Behind a cabinet door, this piece turns 90 degrees with the lock's spindle and holds the door to its frame. From the spindle's axis, the frame's edge is 35 mm away; the piece must reach at least 8 mm past it, bear 400 N at the edge, and slide on to it against a gasket pushing with 100 N. Turned away, everything must clear that edge. It sits on an 8 mm square, 3.1 mm long, under an M6 screw, and on tall doors it moves two rods in opposite directions by at least 20 mm each, on M5 studs. The yearly number is 60,000.

Bending decides the material. The arm is 22 mm wide at its root and 3.5 mm thick; 400 N at 35 mm gives about 210 MPa in the root fillets, well inside S355's 355 MPa. Zinc plating protects it.

The arm reaches 46 mm, so it overlaps the frame by 11. Two wings, 60 mm over their ends, carry the studs 23 mm from the axis, which is also each rod's travel. The wings stay within about 30 mm of the axis and so clear the frame when the lock is open.

A flat arm would butt against the frame's edge if the gasket held the door out. Both front corners are therefore folded back by 20 degrees along slanting lines, and serve as ramps. At this number a progressive die pierces, trims and folds the part in one run.

CAD program (FreeCAD, mm):

```python
"""Cam. Its back lies on z = 0; the corners of the tongue are folded back, as lead-ins."""

from math import radians

import FreeCAD as App
import Part
from FreeCAD import Vector

SQUARE_HOLE = 8.2
SQUARE_R = 0.8
CAM_T = 3.5
REACH = 46
TONGUE_W = 22
TIP_W = 21
TIP_R = 2
WING_L, WING_W, WING_R = 60, 15, 5.5
FOLD, FOLD_ANGLE, FOLD_R, FOLD_K = ((1, -REACH), (10.7, -27)), 20, 3, 0.38
STUD_X = 23
STUD_M = 5
HUB = (5, 12)


def both_sides(*corners):
    return [*corners, *[(-x, y) for x, y in reversed(corners)]]


def prism(points, height):
    return Part.Face(Part.makePolygon([*points, points[0]])).extrude(Vector(0, 0, height))


def upright_edges(shape):
    return [e for e in shape.Edges if e.BoundBox.ZLength > CAM_T / 2]


def square(across):
    block = Part.makeBox(across, across, CAM_T, Vector(-across / 2, -across / 2, 0))
    return block.makeFillet(SQUARE_R, upright_edges(block))


def cam_blank():
    outline = both_sides(
        (TIP_W / 2, -REACH),
        (TONGUE_W / 2, -WING_W / 2),
        (WING_L / 2, -WING_W / 2),
        (WING_L / 2, WING_W / 2),
        (TONGUE_W / 2, WING_W / 2),
        HUB,
    )
    plate = prism([Vector(x, y, 0) for x, y in outline], CAM_T)
    plate = plate.makeFillet(TIP_R, [e for e in upright_edges(plate) if e.CenterOfMass.y < -WING_W])
    plate = plate.makeFillet(WING_R, [e for e in upright_edges(plate) if e.CenterOfMass.y > -WING_W])
    studs = [Part.makeCylinder(STUD_M / 2, CAM_T, Vector(x, 0, 0)) for x in (-STUD_X, STUD_X)]
    return plate.cut([square(SQUARE_HOLE), *studs])


def mirrored(shape):
    return shape.mirror(Vector(0, 0, 0), Vector(1, 0, 0))


fold = Vector(*FOLD[1], 0) - Vector(*FOLD[0], 0)
along = Vector(fold).normalize()
out, allowance = along.cross(Vector(0, 0, 1)), radians(FOLD_ANGLE) * (FOLD_R + FOLD_K * CAM_T)
root = Vector(*FOLD[0], 0) - out * (allowance / 2)
pivot = root - Vector(0, 0, FOLD_R)

blank = cam_blank()

# everything outside the root of the fold, clear of the wings
start = root - along * 5 - Vector(0, 0, 2 * CAM_T)
end = start + along * (fold.Length + 10)
outside = prism([start, start + out * TONGUE_W, end + out * TONGUE_W, end], 4 * CAM_T)

# the corner from the start, the middle and the end of the bend on, each moved back to the root
flaps = [blank.translated(out * (-share * allowance)).common(outside) for share in (0, 0.5, 1)]
sections = []
for n, flap in enumerate(flaps):
    root_face = min(flap.Faces, key=lambda f: f.CenterOfMass.dot(out))
    sections.append(root_face.rotated(pivot, along, n * FOLD_ANGLE / 2).OuterWire)
bend = Part.makeLoft(sections, True)
corner = flaps[0]
lead_in = flaps[-1].rotated(pivot, along, FOLD_ANGLE).fuse(bend)

result = blank.cut([corner, mirrored(corner)]).fuse([lead_in, mirrored(lead_in)])
Part.show(result)
```
